The robot's rear casters each run in a fork that is made as two mirrored halves, joined on the middle plane. Design the right half; we need 80 a year.

Heights are from the ground. The kingpin is upright, and its 29.9 mm spigot enters the fork's top, whose upper face lies at 380 mm. The wheel's axle is 130 mm behind the kingpin at 185 mm. The wheel is 370 mm in diameter and about 153 mm wide.

The axle ends in a flange of 96 mm diameter that bears on the leg's inner face, 90.5 mm from the middle plane. Two M8 threads in it lie 27.5 mm ahead of and above the axle, and 27.5 mm behind and below it.

A caster carries 1 kN, and 3 kN over a bump. The fork turns freely all round, out in wet grass.

As one U, the fork would have legs 245 mm deep only 181 mm apart, and the first leg would strike the press brake's punch or ram at the second bend. Each half needs just one bend, and the two are butt-welded under the kingpin.

I use 9.5 mm S235, laser-cut and bent to a 12 mm inside radius. The top is 90 mm wide. Half the bump load, 1.5 kN, bends it at the spigot's edge with 120 Nm, or 88 MPa. The 130 mm trail twists it with 195 Nm, or 77 MPa of shear. Together that is about 160 MPa, against a yield of 235.

The leg sweeps back in large curves to the axle, so there is no sharp inner corner to crack. The top ends 45 mm behind the kingpin, where the tyre still clears it by 19 mm. Two 9 mm holes take the flange's bolts; a 20 mm hole lies on the axle line. Half of the spigot's hole is cut in the joint edge.

The part in FreeCAD (millimetres):

```python
"""Right fork half."""

import math

import FreeCAD as App
import Part
from FreeCAD import Vector

T10 = 9.53
FORK_BEND = 12
CLEAR = {3: 3.4, 4: 4.5, 5: 5.5, 6: 6.6, 8: 9, 10: 11, 12: 13.5, 16: 17.5, 20: 20.5, 22: 22.5}  # ISO 273 and panel holes
TRAIL = 130
CASTER_Z = 185
FORK_TOP, FORK_HALF, FORK_LEG, FORK_BOLT = 380, 100, 45, 27.5
KING_SPIGOT = 29.9
FORK_HOLES = [(s * FORK_BOLT, s * FORK_BOLT) for s in (-1, 1)]


def outline(*corners):
    """A face through corners (x, y, z) or (x, y, z, radius)."""
    points = [Vector(*c[:3]) for c in corners]
    bends = []
    for k, (corner, p) in enumerate(zip(corners, points)):
        if len(corner) == 3:
            bends.append((p,))
            continue
        radius = corner[3]
        u = (points[k - 1] - p).normalize()
        v = (points[(k + 1) % len(points)] - p).normalize()
        half = u.getAngle(v) / 2
        start = p + u * (radius / math.tan(half))
        middle = p + (u + v).normalize() * (radius / math.sin(half) - radius)
        end = p + v * (radius / math.tan(half))
        bends.append((start, middle, end))
    edges = []
    for bend, following in zip(bends, bends[1:] + bends[:1]):
        if len(bend) == 3:
            edges.append(Part.Arc(*bend).toShape())
        edges.append(Part.LineSegment(bend[-1], following[0]).toShape())
    return Part.Face(Part.Wire(edges))


low, high, nose = CASTER_Z - 50, CASTER_Z + 43, -TRAIL - 54

# The section of the bent sheet
sheet = outline(
    (FORK_HALF, FORK_LEG, low),
    (FORK_HALF, FORK_LEG, FORK_TOP, FORK_BEND + T10),
    (0, FORK_LEG, FORK_TOP),
    (0, FORK_LEG, FORK_TOP - T10),
    (FORK_HALF - T10, FORK_LEG, FORK_TOP - T10, FORK_BEND),
    (FORK_HALF - T10, FORK_LEG, low),
).extrude(Vector(0, nose - FORK_LEG, 0))

# The side view
x = -FORK_HALF - 1
side = outline(
    (x, FORK_LEG, FORK_TOP + 1),
    (x, FORK_LEG, high - 3, 110),
    (x, -60, low, 70),
    (x, nose, low, 45),
    (x, nose, high, 45),
    (x, -FORK_LEG, high, 70),
    (x, -FORK_LEG, FORK_TOP + 1),
).extrude(Vector(2 * (FORK_HALF + 1), 0, 0))

part = sheet.common(side)

holes = [
    Part.makeCylinder((KING_SPIGOT + 0.3) / 2, T10 + 2, Vector(0, 0, FORK_TOP - T10 - 1)),
    Part.makeCylinder(20 / 2, FORK_HALF + 1, Vector(0, -TRAIL, CASTER_Z), Vector(1, 0, 0)),
]
for y, z in FORK_HOLES:
    holes.append(Part.makeCylinder(CLEAR[8] / 2, FORK_HALF + 1, Vector(0, y - TRAIL, z + CASTER_Z), Vector(1, 0, 0)))

result = part.cut(holes)
Part.show(result)
```
